Three small connections lead through the walls of our vacuum chamber: one each for a gauge, a vacuum switch and a vent valve. One design serves all three, 180 a year.

Take the wall's outer face as datum. The wall is 25 mm of aluminium 5083 with a 19 mm hole. At its inner face a groove 3 mm deep leaves a lip 2 mm thick round the hole. The outer end must be a KF16 flange to ISO 2861 with its face 35 mm out. The clamp on that joint reaches back to 29 mm from the wall, and its screws need a key.

The heaviest fitting is the vent valve. It weighs 0.43 kg, lies level and ends 131 mm from the wall. Inside are 10 Pa and oxygen or argon plasma. The joint to the wall must be tight and leave no gap open to the vacuum.

All the working surfaces are round, so the port is turned from 6061-T6, which welds to the 5083 wall.

The flange follows the standard: 30 mm outside, a recess of 17.2 x 2.5 mm for the centering ring, and a back sloped at 15° for the clamp. The bore is 16 mm and the tube 20 mm.

The last 25 mm are turned down to 18.9 mm and slide into the 19 mm hole. The small shoulder stops on the wall and sets the 35 mm without a jig. The spigot ends flush with the inner face, beside the wall's lip. Its wall is 1.45 mm and the lip 2 mm, so both edges melt together with little heat. A seam there closes the gap on the vacuum side.

The spigot is the weakest section. It is held by the seam, 25 mm in from the wall's outer face. With the valve's whole weight at its far end and no help from the shoulder, it sees 4.2 N x 156 mm / 322 mm³ = 2.0 MPa there.

CAD program (OpenSCAD, mm):

```openscad
// Small port.

$fn = 96;

WALL = 25;
PORT_OUT = 35;
KF = [30, 17.2, 20, 16];  // ISO 2861: outside, recess, tube, bore
PORT_HOLE = 19;
SPIGOT_PLAY = 0.1;

// A KF flange to ISO 2861 with its face on z = 0 and its tube up to length. A spigot goes into a wall as far as its shoulder.
module kf_stub(length, spigot) {
    outside = KF[0] / 2;
    recess = KF[1] / 2;
    tube = KF[2] / 2;
    inside = KF[3] / 2;
    back = 3 + (outside - tube) * tan(15);
    shoulder = length - spigot;
    spigot_r = (PORT_HOLE - SPIGOT_PLAY) / 2;

    rotate_extrude()
        polygon([
            [inside, 2.5], [recess, 2.5], [recess, 0], [outside, 0], [outside, 3],
            [tube, back], [tube, shoulder], [spigot_r, shoulder], [spigot_r, length], [inside, length]
        ]);
}

kf_stub(PORT_OUT + WALL, WALL);
```
